A trimmer head at 9,000 rpm must pay out a little fresh cord at each start, and this part stores the cord. It turns on an 18 mm post inside a drum of 63 mm bore, between a face above and the 26 mm hub of a cap 16.8 mm below it; round the hub the cap lies 6 mm deeper. The cord is 1.6 mm nylon, 4 m long; it leaves through an eyelet 13 mm below the upper face and pulls outward with about 23 N. A pawl hangs 3.8 mm below the upper face, with a peg 4 mm wide that lies between 20 and 24 mm radius at rest and flies out by 3.5 mm at speed. The part must move on one step for each trip of the pawl out and back. Two a year.

The stepping track is the hard part: two rings of teeth facing each other in a 4 mm deep groove, which powder printing in PA12 makes without tooling. The groove runs from 19.5 to 28 mm radius. Eight inner teeth reach out to 22.5 mm and catch the resting peg; eight outer ones, half a step round, start at 24.5 mm and catch it at speed. One trip therefore lets the spool on by 45°, or 20 mm of cord, falling to 13 as the winding empties. The cord's pull puts about 2 MPa on a tooth.

Below the track, 2 mm flanges of 60 mm leave 8.3 mm for cord on a 32 mm core. Wound to 52 mm, 4 m fills about three quarters of that space. The bore is 18.6 mm and the height 16.3 mm, so it turns freely. A 2.2 mm hole anchors the cord's end.

The part in CadQuery (millimetres):

```python
"""Spool. The cord's pull turns it, half a tooth each time that the pawl crosses the groove in its top.

z points up; the drum's face above the spool lies at z = -27 (RIB_FOOT), and the spool's own top at -27.3.
"""

import cadquery as cq

FIT = 0.2  # gap between the spool's foot and the cap
LEAD_IN = 0.5
DRUM_TOP = -16
DRUM_BOSS_R = 9
DRUM_BOSS_FOOT = -43.8
RIB_FOOT = DRUM_TOP - 11
SPIN_PLAY = 0.3
PAWL_T = 4
PAWL_OUT = 24
PAWL_PEG = 4
PAWL_TRAVEL = 3.5
SPOOL_R, SPOOL_CORE_R, SPOOL_FLANGE, ANCHOR_R, ANCHOR_D = 30, 16, 2, 18, 2.2
SPOOL_TOP, SPOOL_FOOT = RIB_FOOT - SPIN_PLAY, DRUM_BOSS_FOOT + FIT
FEED_TEETH, FEED_TOOTH = 8, 3  # each start pays out one tooth, 20 mm of cord when full and 13 when nearly empty

hole, floor, roof = DRUM_BOSS_R + SPIN_PLAY, SPOOL_FOOT + SPOOL_FLANGE, SPOOL_TOP - PAWL_PEG - SPOOL_FLANGE
inner, outer = PAWL_OUT - PAWL_PEG - LEAD_IN, PAWL_OUT + PAWL_TRAVEL + LEAD_IN
groove = cq.Workplane("XY", origin=(0, 0, SPOOL_TOP)).circle(outer).circle(inner).extrude(-PAWL_PEG)
for start, tooth_from, tooth_to in ((180, inner - 1, inner + PAWL_TRAVEL - LEAD_IN), (180 + 180 / FEED_TEETH, outer - PAWL_TRAVEL, outer)):
    tooth = (
        cq.Workplane("XY")
        .box(tooth_to - tooth_from, FEED_TOOTH, PAWL_PEG, centered=False)
        .translate((tooth_from, -PAWL_T / 2 - FEED_TOOTH, SPOOL_TOP - PAWL_PEG))
    )
    for i in range(FEED_TEETH):
        groove = groove.cut(tooth.rotate((0, 0, 0), (0, 0, 1), start + i * 360 / FEED_TEETH))

# the cord's end is hooked into this hole
anchor = cq.Workplane("XY", origin=(-ANCHOR_R, 0, floor)).circle(ANCHOR_D / 2).extrude(-SPOOL_FLANGE)

spool = (
    cq.Workplane("XZ")
    .polyline([(hole, SPOOL_TOP), (SPOOL_R, SPOOL_TOP), (SPOOL_R, roof), (SPOOL_CORE_R, roof), (SPOOL_CORE_R, floor), (SPOOL_R, floor),
               (SPOOL_R, SPOOL_FOOT), (hole, SPOOL_FOOT)])
    .close()
    .revolve(360, (0, 0, 0), (0, 1, 0))
    .cut(groove)
    .cut(anchor)
)

result = spool
```
